A robot hand shows its state by a ring of light in its back cover. This part brings the light from a circuit board to the surface.

- The cover has an 8.7 mm round hole through a flat inner seat, 12.6 mm across. The outer surface lies 2.35 mm in front of that seat.
- An opaque disc, 8 mm across and 0.8 mm thick, is bonded to the front of the part and must end flush with the surface. Light shows round its edge.
- The board's face lies 12.3 mm behind the seat, with the lamp on the hole's axis. Leave 1.5 mm for the lamp.
- The part goes in from inside and must not fall out forwards.
- It looks dark when the lamp is off.
- Indoor use; 1,000 a year.

Light has to travel from the lamp to a narrow ring, so I make one clear path: a stem, a flange and a front plug, all round about one axis. Smoked polycarbonate looks black until the lamp shines through it. Injection moulding gives the whole shape at once, with the gate in the middle of the front face, where the disc hides it.

The plug is 1.55 mm long, so that the 0.8 mm disc ends at 2.35 mm, flush with the cover. It tapers from 8.6 mm at the seat to 8.5 mm in front, which leaves about a quarter of a millimetre of open rim round the 8 mm disc. The flange, 11.2 mm across and 1 mm thick, bears on the seat, stops the part from coming out forwards and gives the adhesive its area. The stem ends 10.7 mm behind the seat, 1.6 mm short of the board. It tapers from 7.4 mm at the flange to 2.8 mm at the lamp, so it draws from the mould.

The rim sets the stem's width at the flange. Light that enters polycarbonate through a flat end runs at most 39° off the axis, so from a stem only 3.4 mm wide there it would spread just 2.1 mm beyond the 1.7 mm radius over the last 2.55 mm, and land behind the disc, whose radius is 4 mm. The stem therefore widens evenly to 7.4 mm, and light runs straight from its end to the rim, about 19° off the axis.

This makes the part nearly 7 mm thick at the stem's root. The 1 mm flange would freeze long before that and leave sinks, so the gate is 4 mm wide and feeds the thick middle directly. It is trimmed flush before the disc is bonded on. The longer cooling matters little at 1,000 a year.

CAD program (FreeCAD, mm):

```python
"""Light guide."""

import FreeCAD as App
import Part
from FreeCAD import Vector

LAMP_D = 8.6
LAMP_DISC_T = 0.8
LAMP_FACE = -26.15
LAMP_SEAT = -23.8
MAIN_BOARD_Y = -10.5

GUIDE_L, GUIDE_STEM, GUIDE_FLANGE_D = LAMP_SEAT - LAMP_FACE - LAMP_DISC_T, MAIN_BOARD_Y - LAMP_SEAT - 2.6, 11.2


def light_guide_form():
    """Origin on the flange's seat; Z points into the hand."""
    # The stem widens toward the flange, so that light runs straight from its end to the rim round the disc
    plug = Part.makeCone(LAMP_D / 2 - 0.05, LAMP_D / 2, GUIDE_L, Vector(0, 0, -GUIDE_L))
    flange = Part.makeCylinder(GUIDE_FLANGE_D / 2, 1)
    stem = Part.makeCone(3.7, 1.4, GUIDE_STEM - 1, Vector(0, 0, 1))
    guide = plug.multiFuse([flange, stem]).removeSplitter()  # flange and stem
    root = [e for e in guide.Edges if isinstance(e.Curve, Part.Circle) and abs(e.Curve.Radius - 3.7) < 1e-4]
    return guide.makeFillet(0.6, root)


result = light_guide_form()
Part.show(result)
```
